Four of these stand between a drone's body and the plate that carries its camera gimbal. Together they bear 25 g and must let through less than a tenth of the propellers' vibration at 183 Hz. The lower plate is 0.9 mm thick and the upper 1.0 mm, with a gap of 4.0 mm between them. Both have holes of 2.5 mm in line. There is room for 8 mm across in the gap. The damper must go in by hand without tools and stay in when the aircraft lands hard, between 0 and 40 °C. Yearly need: 2,000,000.

Softness comes first. To pass less than a tenth at 183 Hz, the camera must swing on its dampers at about 55 Hz or less. With 25 g on four, 0.5 N/mm each gives 45 Hz and passes about 0.06. The weight then sinks them by only 0.12 mm.

A solid plug of this size would be far too stiff, so the damper is a hollow ball, 5.6 mm across and 4 mm tall, with a wall of 0.45 mm. It gives way in every direction. I choose silicone of 30 Shore A because it stays soft in the cold. The stiffness is an estimate and has to be measured.

At each end a neck of 2.5 mm fills the plate's hole, and a head of 3.7 mm holds behind it by 0.6 mm all round. The heads taper, which eases them through the holes. A bore of 1.3 mm runs right through: it lets the heads fold, and it lets the pressed piece be stripped off its core.

With the taper alone, the damper could not be fitted by hand. The taper is only 0.6 mm long, so it would jam before it showed on the far side of a plate of 0.9 or 1.0 mm; fingers would find nothing to pull, and the ball is too soft to push the head on. So each head runs out into a tail 2.3 mm across and 10 mm long, with the bore running on through it. The tail slips through the hole and stands out 9 mm beyond the plate. Fingers pull the head through by its tail, which is snipped off once the head has seated. The damper goes in without tools; only this trimming takes a pair of snips.

CAD program (CadQuery, mm):

```python
"""Damper. A thin hollow ball between two necks, of 30 Shore A; the ball stands on the origin, which lies on top of the lower plate."""

import cadquery as cq

WALL = 0.9
DAMPER_NECK_D = 2.5
DAMPER_BORE = 1.3
DAMPER_D = 5.6
DAMPER_H = 4
DAMPER_WALL = 0.45
DAMPER_TAIL_D, DAMPER_TAIL_L = 2.3, 10  # each head is pulled through its plate by a tail, which is then snipped off
BASE_T = 1

bore, neck, tail, knob, top, r = DAMPER_BORE / 2, DAMPER_NECK_D / 2, DAMPER_TAIL_D / 2, 1.85, DAMPER_H + BASE_T, DAMPER_D / 2
damper = (
    cq.Workplane("XZ")
    .moveTo(bore, DAMPER_WALL)
    .lineTo(bore, -WALL - 1 - DAMPER_TAIL_L)
    .lineTo(tail, -WALL - 1 - DAMPER_TAIL_L)
    .lineTo(tail, -WALL - 1)
    .lineTo(knob, -WALL - 0.4)
    .lineTo(knob, -WALL)
    .lineTo(neck, -WALL)
    .lineTo(neck, 0)
    .lineTo(knob, 0)
    .threePointArc((r, DAMPER_H / 2), (knob, DAMPER_H))
    .lineTo(neck, DAMPER_H)
    .lineTo(neck, top)
    .lineTo(knob, top)
    .lineTo(knob, top + 0.4)
    .lineTo(tail, top + 1)
    .lineTo(tail, top + 1 + DAMPER_TAIL_L)
    .lineTo(bore, top + 1 + DAMPER_TAIL_L)
    .lineTo(bore, DAMPER_H - DAMPER_WALL)
    .lineTo(knob - 0.2, DAMPER_H - DAMPER_WALL)
    .threePointArc((r - DAMPER_WALL, DAMPER_H / 2), (knob - 0.2, DAMPER_WALL))
    .close()
    .revolve(360, (0, 0, 0), (0, 1, 0))
)

result = damper
```
